- It insulates a stepper motor's coils from the steel stack and holds their end turns. Two identical halves go in, one from each end; 4,000 a year.
- Datum: motor axis, in the stack's end face.
- Stack: 31 mm long, 0.25 mm either way, as it is built to the nearest sheet; eight poles 3.4 mm wide. The slots between them run from 11.1 to 14.9 mm off the axis and open to the bore through 1.1 mm mouths.
- Coils: 24 turns of 0.3 mm wire on each pole, wound after the halves are in.
- End cap: an octagonal pocket 31 mm across flats and 4.8 mm deep, round a boss that widens from 21.4 mm at the stack to 22 mm at its root.
- One half also carries a circuit board with two 1.1 mm holes, 14.5 mm to one side of the axis and 8.2 mm apart.
- Our moulds have two plain halves, without slides.

Everything here has to draw along the motor's axis, so the mould parts on the face that lies on the stack. The liners point one way, the cheeks and pegs the other. The material is PA6.

Each slot gets a C-shaped liner 15.2 mm long, which leaves 0.6 mm between the two halves in a 31 mm stack, and 0.35 to 0.85 mm as the stack varies. With liners of 15.4 mm, the two would meet in the shortest stack, 30.75 mm, and keep the halves from seating by 2 × 15.4 − 30.75 = 0.05 mm. The liner's wall starts at 0.95 mm. A draft of 0.6° on both faces thins it to 0.95 − 2 × 15.2 × tan 0.6° = 0.63 mm at the tip. That leaves the coil about 1.8 mm radially. With 2 mm of build, 24 wires of 0.3 mm fill about half of the space.

A floor of 0.8 mm covers each pole's end. Cheeks 7.6 mm wide on the inside and an octagonal rim outside, both 3 mm high, keep the turns in place.

Two 1 mm pegs locate the board. They end 4.2 mm above the stack, inside the 4.8 mm pocket, so the same moulding serves both ends.

The part in build123d (millimetres):

```python
"""Bobbin. z = 0 lies on the stack; the liners go down its slots, and the cheeks hold the end turns."""

from math import cos, radians, sin, tan
from build123d import *

MOTOR_L = 47
CAP_L = 8
STACK_L = MOTOR_L - 2 * CAP_L
POLES = 8
POLE_W = 3.4
SHOE_R = 11.1
YOKE_R = 14.9
LINER_PLAY, LINER_WALL, LINER_DRAFT, LINER_MOUTH = 0.05, 0.95, 0.6, 1.5
BOBBIN_FLOOR, BOBBIN_H, BOBBIN_R, CHEEK_W = 0.8, 3, 15.1, 7.6
PEG_D, PEG_H, PEG_R, PEG_SPAN = 1, 1.2, 14.5, 8.2
BOTTOM = (Align.CENTER, Align.CENTER, Align.MIN)


def turned(point, angle):
    c, s = cos(radians(angle)), sin(radians(angle))
    return point[0] * c - point[1] * s, point[0] * s + point[1] * c


POLE_STEP = 360 / POLES
PEG_POINTS = [(-PEG_R, side * PEG_SPAN / 2) for side in (-1, 1)]


def octagon(r):
    with BuildSketch() as shape:
        RegularPolygon(r, POLES, major_radius=False, rotation=POLE_STEP / 2)
    return shape.sketch


def slot_side(inset):
    """Half a winding slot in its pole's frame, from the shoe's back round the pole to the yoke."""
    near, far, side, slope = SHOE_R + inset, YOKE_R - inset, POLE_W / 2 + inset, tan(radians(POLE_STEP / 2))
    return [(near, near * slope), (near, side), (far, side), (far, far * slope)]


def mirrored(points):
    """The same points on the next pole, across the slot."""
    return [turned((u, -v), POLE_STEP) for u, v in reversed(points)]


def mouth(u, width):
    """Where a gap of that width, about the slot's middle, meets the line at u."""
    return u, (u * sin(radians(POLE_STEP / 2)) - width / 2) / cos(radians(POLE_STEP / 2))


LINER_L = STACK_L / 2 - 0.3     # the two halves stay 0.35 apart in the shortest stack
LINER_IN = LINER_PLAY + LINER_WALL


def liner_section(lean):
    """The C that lines one slot; lean is what the draft has taken off each face."""
    outer, inner, gap = LINER_PLAY + lean, LINER_IN - lean, LINER_MOUTH + 2 * lean
    half = [*slot_side(outer)[:0:-1], mouth(SHOE_R + outer, gap), mouth(SHOE_R + inner, gap), *slot_side(inner)[1:]]
    with BuildSketch() as section:
        Polygon(*(half + mirrored(half[1:-1]))[::-1], align=None)
    return section.sketch


near, far = SHOE_R + LINER_PLAY, YOKE_R - LINER_IN
with BuildPart() as liner:
    loft([liner_section(0), Plane.XY.offset(-LINER_L) * liner_section(LINER_L * tan(radians(LINER_DRAFT)))], ruled=True)
with BuildPart() as bobbin:
    with BuildSketch():
        add(octagon(BOBBIN_R))
        add(octagon(far), mode=Mode.SUBTRACT)
    extrude(amount=BOBBIN_H)
    with BuildSketch():
        with PolarLocations(near, POLES):
            Rectangle(LINER_WALL, CHEEK_W, align=(Align.MIN, Align.CENTER))
    extrude(amount=BOBBIN_H)
    with BuildSketch():
        with PolarLocations(near, POLES):
            Rectangle(YOKE_R - near, POLE_W + 2 * LINER_IN, align=(Align.MIN, Align.CENTER))
    extrude(amount=BOBBIN_FLOOR)
    with PolarLocations(0, POLES):
        add(liner.part)
    with Locations(*[(x, y, BOBBIN_H) for x, y in PEG_POINTS]):
        Cylinder(PEG_D / 2, PEG_H, align=BOTTOM)

result = bobbin.part
```
